Design the drum for a drone's cargo winch. It stores 20 m of 2.5 mm polyethylene rope and lifts 400 N. There is no rope guide that moves: the rope runs to a fixed eyelet 114 mm below the drum's axis and 47 mm ahead of it, centred on its mid-plane, and may stray 2.5° at most.

From the mid-plane, along the axis: on the motor side a 14 mm shaft with a 5 mm key enters, and its shoulder sits at +16 mm. The key is 20 mm long, and the shaft ends at -6 mm. On the other side a fixed 12 mm axle carries a 12 × 28 × 8 ball bearing, whose outer end is at -16 mm. The side plates are 51 mm apart. Spacers between them leave a radius of 75 mm free.

Three turns stay on the drum. Wet, dusty, -20 to 45 °C; 2,000 a year.

The stray angle decides the shape. With 10.5 mm between the flanges, four ropes wide, the rope moves 4 mm off centre. From the full drum it runs 102 mm to the eyelet, and 4/102 is 2.2°. The length then has to come from depth: 18 layers on a 50 mm core, at a mean radius of 47 mm, hold 72 turns or 21 m. The top layer reaches a 70 mm radius, so 148 mm flanges stand 4 mm above it.

It is turned from 6061 bar; at 2,000 a year a casting tool would still leave all the seats to machine. The flanges thin from 10 mm at the core to 3 mm at the rim, to save mass.

Rope that is wound in under load sets their thickness. One layer at 400 N presses on the core with 400/(25 × 2.5) = 6.4 MPa, and about a third of that turns sideways. Allowing three times as much for the many layers, the flange bears 6.4 MPa at the core, falling to nothing at the top layer. That bends its root with about 3,100 N mm per mm. A root 4.8 mm thick would bear 6 × 3,100/4.8² = 807 MPa, against a yield of 276 MPa. With 10 mm it bears 6 × 3,100/10² = 186 MPa. Even if the thin rim gave no support, the root would bend with 4,100 N mm per mm and bear 246 MPa. The thicker root costs some 0.2 kg and stays within the boss's ends.

On the full drum the torque is about 27 N m. The key presses on the broached keyway with 27,000/(7 × 2.1 × 20) = 92 MPa, about a third of yield. The bearing's outer ring turns under the load, so it is pressed into a 27.98 mm seat. The rope passes through a 3.5 mm hole in one flange and is knotted outside, where 10 mm are free up to the side plate. Tumbling smooths all that it touches.

The model, in CadQuery:

```python
"""Winch drum. z along its axis, toward the gear motor."""

import cadquery as cq

DRUM_D = 50
DRUM_FLANGE = 148
DRUM_W = 10.5
DRUM_CHEEK = (3, 10)        # at the rim, and at the core, where rope wound in under load bends the flange most
GEAR_SHAFT = 14
AXLE_BEARING = (12, 28, 8)

DRUM_HALF, DRUM_HUB, DRUM_BOSS = 16, -6, 40
DRUM_SIDE = [
    (DRUM_BOSS / 2, DRUM_HALF),
    (DRUM_BOSS / 2, DRUM_W / 2 + DRUM_CHEEK[1]),
    (DRUM_D / 2, DRUM_W / 2 + DRUM_CHEEK[1]),
    (DRUM_FLANGE / 2, DRUM_W / 2 + DRUM_CHEEK[0]),
]
DRUM_SEAT = AXLE_BEARING[1] - 0.02
DRUM_ANCHOR = {"at": (DRUM_D / 2 + 2, 0, DRUM_W / 2 + DRUM_CHEEK[1]), "d": 3.5, "depth": DRUM_CHEEK[1]}      # the rope is knotted outside it, and three turns stay on
DRUM_KEYWAY = {"w": 5, "to": GEAR_SHAFT / 2 + 2.3}        # DIN 6885 for a 14 shaft

r, flange, h, seat = DRUM_D / 2, DRUM_FLANGE / 2, DRUM_HALF, DRUM_SEAT / 2
half = [*DRUM_SIDE, (flange, DRUM_W / 2), (r, DRUM_W / 2)]
profile = [
    (seat, -h),
    *[(x, -z) for x, z in half],
    *half[::-1],
    (GEAR_SHAFT / 2, h),
    (GEAR_SHAFT / 2, DRUM_HUB),
    (seat - 2, DRUM_HUB),
    (seat - 2, AXLE_BEARING[2] - h),
    (seat, AXLE_BEARING[2] - h),
]
drum = cq.Workplane("XZ").polyline(profile).close().revolve(360, (0, 0, 0), (0, 1, 0))

keyway = (
    cq.Workplane("XY", origin=(DRUM_KEYWAY["to"] / 2, 0, DRUM_HUB))
    .rect(DRUM_KEYWAY["to"], DRUM_KEYWAY["w"])
    .extrude(h - DRUM_HUB)
)
anchor = (
    cq.Workplane("XY", origin=DRUM_ANCHOR["at"])
    .circle(DRUM_ANCHOR["d"] / 2)
    .extrude(-DRUM_ANCHOR["depth"])
)

result = drum.cut(keyway).cut(anchor)
```
